- Links a heavy robot's shoulder joint to its elbow joint, 1,150 mm away.
- Datum: shoulder axis, arm upright; x forward, z up, y out from the turret's middle.
- Shoulder reducer: output face at y 146, 240 mm spigot. Elbow reducer: y 140, 220 mm spigot. Each has twelve M16 threads on a 160 mm circle, the first at 15° from x, and a 10 mm pin hole on the same circle at 0°.
- A balancer's 50 mm pin at x -202, z -37 is pulled with 21.5 kN at y 93.
- Stop blocks seat at y 146, with M12 screws and 12 mm dowels: 221 mm from the shoulder axis at 45 to 101°, and 172 mm from the elbow axis at 239 to 266°.
- A 42 mm cable bundle runs inside, in clips that must stay reachable.
- Shoulder torque peaks at 12.1 kN m, elbow torque at 9.3 kN m. At rest the elbow brings 3.7 kN and 3.3 kN m, at up to 76° lean.
- Turret parts reach y 138. A buffer on the elbow reaches y 143, 140 to 210 mm from the elbow axis.
- Dusty, wet halls.
- 400 a year.

Cables inside and two large joints on one face call for a hollow link. At 400 a year it is sand-cast in ductile iron round one core, with 14 mm walls and drafted flanks.

The body is 140 mm deep. It is some 500 mm wide at 190 mm above the shoulder, and narrows to about 280 mm below the elbow. Halfway up, the elbow's load gives 3.3 + 3.7 x 0.56 = 5.4 kN m at rest, under 10 MPa, and 9.3 + 3.7 x 0.56 = 11.4 kN m at its drive's peak, some 12 MPa. Stiffness and casting set the wall, not strength.

Each hub has a 32 mm floor for M16 screws of class 12.9, put in from the open far side. Friction holds 12 x 130 kN x 0.15 x 80 mm = 18.7 kN m, above both peaks. Windows of 124 x 78 and 68 x 104 mm let a key reach the cable clips, and let the core sand out. The balancer's pin sits in bores through both walls, 140 mm from face to face.

Water gets in by the windows and the elbow's cable way. With the arm upright and no drains, it would stand up to 235 mm deep round that pin, and 100 mm in front of the shoulder's hub, before it ran over into the hub. So three 10 mm drains are drilled square through the walls: two up through the underside at x -219 and -132, y 231, and one through the front wall at x 160, z 52, y 220. The floor under the pin has one at each end because it tips both ways as the arm swings. A single hole midway would leave 9 mm of water with the arm upright, and more as it leans forward.

The part in build123d (millimetres):

```python
"""Lower arm."""

import math
from collections import namedtuple
from build123d import *

SHOULDER = (300, 585)  # J2: out from J1, and above the floor
ARM_LENGTH = 1150  # J2 to J3
X, Y, Z = Vector(1, 0, 0), Vector(0, 1, 0), Vector(0, 0, 1)
WORLD = Location()
STOCK = 3  # on machined faces of castings
LEAD = 0.5  # lead-in chamfer
PITCH = {3: 0.5, 4: 0.7, 5: 0.8, 6: 1, 8: 1.25, 10: 1.5, 12: 1.75, 16: 2, 20: 2.5}
CLEAR = {3: 3.4, 4: 4.5, 5: 5.5, 6: 6.6, 8: 9, 10: 11, 12: 13.5, 16: 17.5, 20: 22}
POINT = math.tan(math.radians(31)) / 2  # a drill's point, in diameters


def polar(r, angle, centre=(0, 0)):
    return centre[0] + r * math.cos(math.radians(angle)), centre[1] + r * math.sin(math.radians(angle))


def circle_of(d, count, first=0, centre=(0, 0)):
    return [polar(d / 2, first + 360 * k / count, centre) for k in range(count)]


def on(at, way, across=None):
    """A frame at a point, with its z along way."""
    return Location(Plane(at, x_dir=across or (X if abs(Vector(way).X) < 0.7 else Y), z_dir=way))


def point(frame, *at):
    return (frame * Pos(*at)).position


def heading(frame, way):
    return (point(frame, *way) - frame.position).normalized()


def side(y):
    """Sketches in x and z; depths count toward -y."""
    return Plane.XZ.offset(-y)


def station(x):
    """Sketches in y and z; depths count toward +x."""
    return Plane.YZ.offset(x)


def joined(arcs):
    """The face inside a round of arcs (start, middle, end) or corners, joined by straight lines."""
    edges = []
    for arc, following in zip(arcs, arcs[1:] + arcs[:1]):
        gap = (following[0] - arc[-1]).length > 1e-6
        if len(arc) == 3:
            edges.append(Edge.make_three_point_arc(arc[0], arc[1], arc[2] if gap else following[0]))
        if gap:
            edges.append(Edge.make_line(arc[-1], following[0]))
    face = Face(Wire(edges))
    way = math.copysign(1, face.normal_at().Z)
    face = face if way > 0 else -face
    face.arcs = arcs if way > 0 else [arc[::-1] for arc in arcs[::-1]]
    return face


def shrunk(sketch, by):
    """The same outline, drawn further in all round."""
    arcs, inner = sketch.arcs, []
    for k, arc in enumerate(arcs):
        if len(arc) == 3:
            centre = Edge.make_three_point_arc(*arc).arc_center
            way = math.copysign(by, (arc[1] - arc[0]).cross(arc[2] - arc[1]).Z)
            inner.append(tuple(p + (centre - p).normalized() * way for p in arc))
        else:
            a, b = (Z.cross(run).normalized() for run in (arc[0] - arcs[k - 1][-1], arcs[(k + 1) % len(arcs)][0] - arc[0]))
            inner.append((arc[0] + (a + b) * (by / (1 + a.dot(b))),))
    return joined(inner)


def rounded(corners):
    """A polygon of (x, y) or (x, y, corner radius); a negative radius is a chamfer."""
    spots, arcs = [Vector(c[0], c[1]) for c in corners], []
    for k, (spot, corner) in enumerate(zip(spots, corners)):
        r = corner[2] if len(corner) > 2 else 0
        back, ahead = (spots[k - 1] - spot).normalized(), (spots[(k + 1) % len(spots)] - spot).normalized()
        half = math.radians(back.get_angle(ahead)) / 2
        if r > 0:
            arcs.append((spot + back * (r / math.tan(half)), spot + (back + ahead).normalized() * (r / math.sin(half) - r), spot + ahead * (r / math.tan(half))))
        else:
            arcs += [(spot - back * r,), (spot - ahead * r,)] if r else [(spot,)]
    return joined(arcs)


def belt(circles, grow=0):
    """The outline that runs anticlockwise round circles (x, y, r); a negative radius is a hollow."""
    circles, leave, arcs = [(x, y, r + grow) for x, y, r in circles], [], []
    for (x, y, r), (u, v, s) in zip(circles, circles[1:] + circles[:1]):
        leave.append(math.degrees(math.atan2(v - y, u - x) - math.acos(round((r - s) / math.hypot(u - x, v - y), 11))))
    for k, (x, y, r) in enumerate(circles):
        sweep = (leave[k] - leave[k - 1]) % 360 - (360 if r < 0 else 0)
        arcs.append(tuple(Vector(polar(r, leave[k - 1] + sweep * f, (x, y))) for f in (0, 0.5, 1)))
    return joined(arcs)


def box(x0, x1, y0, y1, r=0):
    return rounded([(x0, y0, r), (x1, y0, r), (x1, y1, r), (x0, y1, r)])


def disc(d, centre=(0, 0)):
    return joined([tuple(Vector(polar(d / 2, start + a, centre)) for a in (0, 90, 180)) for start in (0, 180)])


def sector(inner, outer, start, end, r, centre=(0, 0)):
    """Part of a ring, with round corners."""
    corner = lambda radius, angle, way: (*polar(radius, angle + way * math.degrees(math.asin(r / radius)), centre), r)
    return belt([corner(outer - r, start, 1), (*centre, outer), corner(outer - r, end, -1), corner(inner + r, end, -1), (*centre, -inner), corner(inner + r, start, 1)])


def half_section(profile):
    """The face to revolve about z, from (diameter, z) or (diameter, z, radius or -chamfer)."""
    return Plane.XZ * rounded([(c[0] / 2, *c[1:]) for c in profile])


def pad(plane, sketch, depth, draft=0, edge=0, mode=Mode.ADD):
    """Extrudes a sketch from a plane, with draft, and rounds its far edge."""
    if draft:
        top = Pos(0, 0, abs(depth)) * shrunk(sketch, abs(depth) * math.tan(math.radians(draft)))
        solid = Solid.make_loft([sketch.outer_wire(), top.outer_wire()], ruled=True)
    else:
        solid = Solid.extrude(sketch, Z * abs(depth))
    if edge:
        solid = solid.fillet(edge, solid.faces().sort_by(Axis.Z)[-1].edges())
    add(plane * (solid if depth > 0 else solid.mirror(Plane.XY)), mode=mode)


def pocket(plane, sketch, depth, draft=0, edge=0):
    pad(plane, sketch, depth, draft, edge, Mode.SUBTRACT)


def turn(profile, place=WORLD, mode=Mode.ADD):
    """Revolves a profile about the z of a frame."""
    revolve(place * half_section(profile), Axis(place.position, Plane(place).z_dir), mode=mode)


def bore(steps, place=WORLD):
    """Cuts a stepped bore: (diameter, z) along its wall."""
    turn([(0, steps[0][1]), *steps, (0, steps[-1][1])], place, Mode.SUBTRACT)


def tube(outer, inner, z0, z1, edge=0):
    """The profile of a ring, or of a rod if inner is 0."""
    return [(inner, z0, -edge if inner else 0), (outer, z0, -edge), (outer, z1, -edge), (inner, z1, -edge if inner else 0)]


Holes = namedtuple("Holes", "spots way d depth tap thread pitch sink ream", defaults=(0, 0, 0, None, False))


def spots_on(plane, points):
    return [plane.from_local_coords(tuple(p)) for p in points]


def tapped(plane, points, way, size, thread, depth=None, pitch=None):
    pitch = pitch or PITCH[size]
    return Holes(spots_on(plane, points), way, round(size - pitch, 1), depth or thread + 3 * pitch, size, thread, pitch)


def drilled(plane, points, way, d, depth, sink=None):
    """Plain holes; sink is a counterbore's diameter and depth."""
    return Holes(spots_on(plane, points), way, d, depth, sink=sink)


def reamed(plane, points, way, d, depth):
    return Holes(spots_on(plane, points), way, d, depth, ream=True)


def zero_hole(plane, points, way):
    """One of two, a joint's either side, that take the pins of the mastering gauge when the joint stands at zero."""
    return reamed(plane, points, way, 6, 9)


def drill(*tables):
    """Cuts tables of holes; threads are plain, at their major diameter."""
    for t in tables:
        mouth = [(t.tap, 0), (t.tap, t.thread), (t.d, t.thread)] if t.tap else [(t.sink[0], 0), t.sink, (t.d, t.sink[1])] if t.sink else [(t.d, 0)]
        floor = [(t.d, t.depth), (t.d - 0.5, t.depth)] if t.ream and t.d > 13 else [(t.d, t.depth)]  # a large reamer follows a drill 0.5 smaller
        tool = Solid.revolve(half_section([(0, 0), *mouth, *floor, (0, t.depth + POINT * floor[-1][0])]), 360, Axis.Z)
        add([on(spot, t.way) * tool for spot in t.spots], mode=Mode.SUBTRACT)


Gate = namedtuple("Gate", "plane wide depths")  # on a casting's parting, with x along the runner


def gate(parting, at, away, wide, *depths):
    return Gate(Plane(parting.location * Pos(*at) * Rot(0, 0, away)), wide, depths)


def gate_pad(g):
    """What stays of the runner; its end is milled flat."""
    for depth in g.depths:
        pad(g.plane, box(-10, 0, -g.wide / 2, g.wide / 2), depth)


Reducer = namedtuple("Reducer", "ratio flange_d flange case_d case out_d out case_circle out_circle sunk core dowel case_dowels out_dowels")
J2_GEAR = Reducer(164, 325, (0, 30), 278, (-35, 82), 240, 91, (301, 16, 12, 11.25), (160, 12, 16, 15), 0, [(56, -111, 70)], 10, [(-150.5, 0)], [(80, 0)])
J3_GEAR = Reducer(138, 295, (0, 25), 250, (-25, 68), 220, 80, (273, 16, 10, 11.25), (160, 12, 16, 15), 0, [(56, -66, 60)], 10, [(-136.5, 0)], [(80, 0)])
J5_GEAR = Reducer(88, 210, (-12, 0), 172, (-12, 40), 140, 46, (192, 12, 6, 10), (93, 16, 8, 11.25), 0, [(40, -8, 28)], 8, circle_of(192, 2, 55), [polar(46.5, 180 - 11.25)])
DOWEL_SET = 9
RECESS = 4  # of a link, over a reducer's output


def out_spots(r, centre=(0, 0)):
    d, count, _, first = r.out_circle
    spots = circle_of(d, count, first, centre)
    return spots[:7] + spots[9:] if r is J5_GEAR else spots  # J5's reducer, which this part doesn't touch, has two screws fewer


def output_dowels(r, place):
    return reamed(Plane(place).offset(r.out), r.out_dowels, heading(place, Z), r.dowel, DOWEL_SET + 1)


shifted = lambda points, by: [(x + by[0], y + by[1]) for x, y in points]
J2_FACE = 55
BALANCER_FOOT = (-215, 490)
BALANCER_CRANK = 205
PIN_BORE = 50
PIN_HEAD = 76
PIN_CIRCLE = circle_of(63, 3, 90)
BALANCER_ANGLE = math.degrees(math.atan2(BALANCER_FOOT[1] - SHOULDER[1], BALANCER_FOOT[0] - SHOULDER[0]))
CRANK_AT = polar(BALANCER_CRANK, BALANCER_ANGLE)  # on the lower arm: in line with the foot when the arm is upright
ARM_NEAR, ARM_MID, ARM_FAR, ARM_WALL = 150, 220, 290, 14
ARM_HEAD = (-36, ARM_LENGTH, 162)  # round the J3 hub
ARM_OUTLINE = [(0, 0, 140), (244, 2, -98), (182, 190, 60), (1365, 880, -1300), (402, 900, -338), ARM_HEAD, (-4204, ARM_LENGTH, -4000), (-14, 330, 250), (*CRANK_AT, 57)]
ARM_PADS = ARM_NEAR - 4  # the machined pads under the stop blocks and the crank pin
CRANK_LAND = ARM_FAR - 4  # under the crank pin's head
CRANK_GRIP = CRANK_LAND - ARM_PADS
J3_FACE = 60
HUBS = [(0, J2_GEAR, J2_FACE + J2_GEAR.out), (ARM_LENGTH, J3_GEAR, J3_FACE + J3_GEAR.out)]  # along the arm, reducer, its output face
HUB_FLOOR, HUB_MOUTH, HUB_LAND, CABLE_WAY = 32, 216, 186, 56
WINDOWS, WINDOW_RIM = [(-162, -38, 702, 780, 30), (-56, 12, 394, 498, 28)], 8
ARM_CLIPS = [((x0 + x1) / 2, (z0 + z1) / 2) for x0, x1, z0, z1, _ in reversed(WINDOWS)]  # on the far wall, where a key reaches through the windows
Stop = namedtuple("Stop", "centre inner outer start end high screws lugs lug_high dowels")
J2_STOP = Stop((0, 0), 196, 246, 38, 108, 26, (45, 59, 101), [(66, 76), (81, 92)], 10, (71, 87))
J3_STOP = Stop((0, ARM_LENGTH), 152, 192, 232, 272, 20, (239, 266), [(253, 262)], 20, (247, 258))
STOP_DOWEL = (12, 24)  # two under each block take the blow; they are fast in the arm, and the block slips over them
stop_screws = lambda s, centre=(0, 0): [polar((s.inner + s.outer) / 2, a, centre) for a in s.screws]
stop_dowels = lambda s, centre=(0, 0): [polar((s.inner + s.outer) / 2, a, centre) for a in s.dowels]
ARM_GATE = gate(side(ARM_MID), (0, -141), 270, 50, 12, -12)
CLAMP_PADS, BACK_PAD = [(-83, 878), (-21, 878)], (-271, -244, 400, 470)
ARM_POSTS = [(162, 232), (-160, 1022), (-222, 424)]
POST_FLATS = [belt([(152, 234, 24), (183, 190, 54)]), rounded([(-192, 984, 6), (-132, 1014, 10), (-192, 1066, 6)])]  # round two of them, the near face runs flat out to the edge
ARM_CLAMPING = [drilled(side(ARM_NEAR - 6), ARM_POSTS, Y, 8.5, ARM_MID - ARM_NEAR + 8), drilled(side(ARM_FAR), ARM_POSTS, -Y, 8.5, ARM_FAR - ARM_MID + 2)]
ARM_HOLES = dict(
    j2=drilled(side(HUBS[0][2]), out_spots(J2_GEAR), Y, CLEAR[16], HUB_FLOOR + 1),
    j3=drilled(side(HUBS[1][2]), out_spots(J3_GEAR, (0, ARM_LENGTH)), Y, CLEAR[16], HUB_FLOOR + 1),
    stops=tapped(side(ARM_PADS), stop_screws(J2_STOP) + stop_screws(J3_STOP, J3_STOP.centre), Y, 12, 25, 30),
    stop_dowels=reamed(side(ARM_PADS), stop_dowels(J2_STOP) + stop_dowels(J3_STOP, J3_STOP.centre), Y, STOP_DOWEL[0], STOP_DOWEL[1] / 2 + 0.5),
    j2_dowel=output_dowels(J2_GEAR, on((0, J2_FACE, 0), Y)),
    j3_dowel=output_dowels(J3_GEAR, on((0, J3_FACE, ARM_LENGTH), Y)),
    j2_zero=zero_hole(station(146), [(ARM_MID - 20, 0)], -X),
    j3_zero=zero_hole(station(-197), [(ARM_MID - 20, ARM_LENGTH + 16)], X),
    clamps=tapped(side(ARM_NEAR - 7), CLAMP_PADS, Y, 10, 15),
    pin=tapped(side(CRANK_LAND), shifted(PIN_CIRCLE, CRANK_AT), -Y, 6, 12),
    clips=tapped(side(ARM_FAR), ARM_CLIPS, -Y, 8, ARM_WALL + 3),
    earth=tapped(side(HUBS[0][2] + HUB_FLOOR), [(-30, -24)], -Y, 6, 12),
    drains=drilled(side(231), [(-220, -95), (-133, -116)], Vector(6, 0, 25).normalized(), 10, 33),  # square through the underside, to both ends of the floor under the balancer's pin
    front_drain=drilled(side(ARM_MID), [(164, 50)], Vector(-5, 0, 3).normalized(), 10, 21),  # square through the front wall, to the low end before the shoulder's hub
)


def arm_room():
    """The cored inside, with the windows and the cable ways into both hubs."""
    with BuildPart() as room:
        for way in (1, -1):
            pad(side(ARM_MID), belt(ARM_OUTLINE, -ARM_WALL), way * (ARM_MID - ARM_NEAR - ARM_WALL), 3, edge=12 if way > 0 else 22)
        pocket(side(ARM_FAR), belt([(0, 0, 150), (*CRANK_AT, 62)]), ARM_FAR - ARM_NEAR)
        pocket(side(ARM_FAR), belt([(0, ARM_LENGTH, 126), (-32, ARM_LENGTH + 26, 146)]), ARM_FAR - ARM_NEAR)
        for sketch in (belt([(*CRANK_AT, 36), (-128, -72, 16), (0, 0, -128), (-130, 120, 30), (-180, 100, 30)]), sector(126, 160, 118, 228, 14, (0, ARM_LENGTH))):
            pad(side(ARM_NEAR + 40), sketch, ARM_NEAR + 40 - ARM_FAR + ARM_WALL + 4, edge=10)
        for post in ARM_POSTS:
            pocket(side(ARM_FAR), disc(26, post), ARM_FAR - ARM_NEAR)
        for z in (80, ARM_LENGTH - 170):
            turn(tube(CABLE_WAY, 0, z, z + 90), Pos(0, ARM_MID + 12))
        for window in WINDOWS:
            pad(side(ARM_NEAR + ARM_WALL + 2), box(*window), ARM_WALL + 6)
    return room.part


def arm_outside():
    with BuildPart() as arm:
        pad(side(ARM_MID), belt(ARM_OUTLINE), ARM_MID - ARM_NEAR, 3, edge=20)
        pad(side(ARM_MID), belt(ARM_OUTLINE), ARM_MID - ARM_FAR, 3, edge=32)
        for z, r, face in HUBS:
            pad(side(ARM_NEAR + 22), disc(r.out_d + 26, (0, z)), ARM_NEAR + 22 - face + RECESS + STOCK, 4)
            pocket(side(ARM_FAR), disc(HUB_MOUTH, (0, z)), ARM_FAR - face - HUB_FLOOR - STOCK, 2, edge=6)
        raised = lambda sketch, high: pad(side(ARM_NEAR + 8), sketch, 8 + high, 6, edge=1.5 * (high < 7))
        for s in (J2_STOP, J3_STOP):
            raised(sector(s.inner - 4, s.outer + 4, s.start - 1, s.end + 1, 10, s.centre), ARM_NEAR - ARM_PADS + STOCK)
        raised(disc(74, CRANK_AT), ARM_NEAR - ARM_PADS + STOCK)
        for x, z in CLAMP_PADS:
            raised(belt([(x, z, 17), (x, z + 42, 17)]), 7)
        for x, z in ((-60, 334), (-140, 642)):  # a pad under each window
            raised(box(x, x + 78, z, z + 30, 6), 6)
        for x0, x1, z0, z1, r in WINDOWS:
            raised(box(x0 - WINDOW_RIM, x1 + WINDOW_RIM, z0 - WINDOW_RIM, z1 + WINDOW_RIM, r + WINDOW_RIM), 3)
        for flat in POST_FLATS:
            pad(side(ARM_NEAR + 22), flat, 24, 2, edge=1.5)
        for post in ARM_POSTS:
            raised(disc(28, post), 6)
        for depth in (44, -44):  # a pad on the back, for a dress pack
            pad(side(ARM_MID), box(*BACK_PAD, 8), depth, 3, edge=4)
    return arm.part


with BuildPart() as arm:
    add(arm_outside())
    gate_pad(ARM_GATE)
    add(arm_room(), mode=Mode.SUBTRACT)
    for z, r, face in HUBS:
        bore([(r.out_d + 30, -RECESS - STOCK), (r.out_d + 30, -RECESS), (r.out_d, -RECESS, -LEAD), (r.out_d, 0)], on((0, face, z), Y))
        bore([(HUB_LAND, HUB_FLOOR), (HUB_LAND, HUB_FLOOR + STOCK + 1)], on((0, face, z), Y))
    for s in (J2_STOP, J3_STOP):
        pocket(side(ARM_PADS), sector(s.inner - 6, s.outer + 6, s.start - 2, s.end + 2, 10, s.centre), STOCK)
    bore([(78, -STOCK), (78, 0), (PIN_BORE, 0, -LEAD), (PIN_BORE, CRANK_GRIP, -LEAD), (PIN_HEAD + 2, CRANK_GRIP), (PIN_HEAD + 2, ARM_FAR - ARM_PADS)], on((CRANK_AT[0], ARM_PADS, CRANK_AT[1]), Y))
    drill(*ARM_CLAMPING, *ARM_HOLES.values())

result = arm.part
```
